Two of these visible screws clamp the front of a flush light switch, so 400,000 are needed a year. Measured from the wall face, each bears on a plastic seat at 7.4 mm, in a recess 5.5 mm across and 2.1 mm deep, passes a 3.2 mm hole, and enters an M3 × 0.5 steel thread that runs from 1.5 mm in front of the wall to 1.6 mm behind it, all of which should be used. Behind the thread a pocket ends 3.4 mm deep, and its floor walls off live parts and must not be touched. Electricians will turn it with a flat or a cross driver, whichever is in the hand, and the head should not stand out of its recess.

From the seat to the end of the thread is 9 mm, and to the pocket's floor 10.8 mm. A length of 10 mm fills the thread and stays 0.8 mm off the floor.

The head is 4.7 mm across and 2 mm high: 0.4 mm of play a side in the recess, and 0.1 mm below its rim. Its top is domed.

For either driver it has a slot 0.8 mm wide and 0.9 mm deep, and a cross 3.2 mm long with a conical centre for a Pozidriv 1 point. The cone stops 0.2 mm above the bearing face, over the solid shank.

At 400,000 a year the screw is cold-headed from C10C steel with its cross, then slotted and thread-rolled. A 2.7 mm neck, 1 mm long, lets the thread end short of the head. Nickel plating protects it and gives the visible finish.

The model, in FreeCAD:

```python
"""Front screw. M3 with a small pan head, cross and slot.

z = 0 is the head's bearing face, 7.4 mm in front of the wall; z points out of the wall.
"""

import math

import FreeCAD as App
import Part
from FreeCAD import Vector

RECESS_D = 5.5
HEAD_D = 4.7
SLOT_W, CROSS_L, CROSS_W, CONE_D = 0.8, 3.2, 0.8, 2.1
THREAD = 3
SCREW_L = 10
NECK_D = 2.7
NECK_L = 1
HEAD_H, HEAD_SIDE, SLOT_H, CROSS_H, CONE_H, CONE_END, POINT = 2, 1.3, 0.9, 1.2, 1.8, 1.3, 0.3


def screw_cross():
    """Cross recess with four small points between its arms."""
    floor = HEAD_H - CROSS_H
    cross = Part.makeBox(CROSS_L, CROSS_W, CROSS_H, Vector(-CROSS_L / 2, -CROSS_W / 2, floor))
    arm = Part.makeBox(CROSS_W, CROSS_L, CROSS_H, Vector(-CROSS_W / 2, -CROSS_L / 2, floor))
    outline = Part.makePolygon([
        Vector(-CROSS_L / 2, 0, floor),
        Vector(0, -CROSS_W / 2, floor),
        Vector(CROSS_L / 2, 0, floor),
        Vector(0, CROSS_W / 2, floor),
        Vector(-CROSS_L / 2, 0, floor),
    ])
    points = Part.Face(outline).extrude(Vector(0, 0, CROSS_H))
    tools = [arm]
    for angle in (45, 135):
        tools.append(points.rotated(Vector(0, 0, 0), Vector(0, 0, 1), angle))
    return cross.multiFuse(tools).removeSplitter()


# the domed top is level at the axis
dome_h = HEAD_H - HEAD_SIDE
dome_r = ((HEAD_D / 2) ** 2 + dome_h**2) / (2 * dome_h)
dome_mid = Vector(HEAD_D / 4, 0, HEAD_H - dome_r + math.sqrt(dome_r**2 - (HEAD_D / 4) ** 2))

dome = Part.Arc(Vector(0, 0, HEAD_H), dome_mid, Vector(HEAD_D / 2, 0, HEAD_SIDE)).toShape()
sides = Part.makePolygon([
    Vector(HEAD_D / 2, 0, HEAD_SIDE),
    Vector(HEAD_D / 2, 0, 0),
    Vector(THREAD / 2, 0, 0),
    Vector(NECK_D / 2, 0, (NECK_D - THREAD) / 2),
    Vector(NECK_D / 2, 0, -NECK_L),
    Vector(THREAD / 2, 0, -NECK_L),
    Vector(THREAD / 2, 0, POINT - SCREW_L),
    Vector(THREAD / 2 - POINT, 0, -SCREW_L),
    Vector(0, 0, -SCREW_L),
    Vector(0, 0, HEAD_H),
])
profile = Part.Face(Part.Wire([dome] + sides.Edges))
screw = profile.revolve(Vector(0, 0, 0), Vector(0, 0, 1), 360)

screw = screw.cut(screw_cross())  # the arms have straight walls and a flat floor

# the centre takes the point of a Pozidriv 1 driver
cone = Part.makeCone(CONE_END / 2, CONE_D / 2, CONE_H, Vector(0, 0, HEAD_H - CONE_H))
screw = screw.cut(cone)

slot = Part.makeBox(
    RECESS_D, SLOT_W, SLOT_H, Vector(-RECESS_D / 2, -SLOT_W / 2, HEAD_H - SLOT_H)
)
screw = screw.cut(slot).removeSplitter()

result = screw
Part.show(result)
```
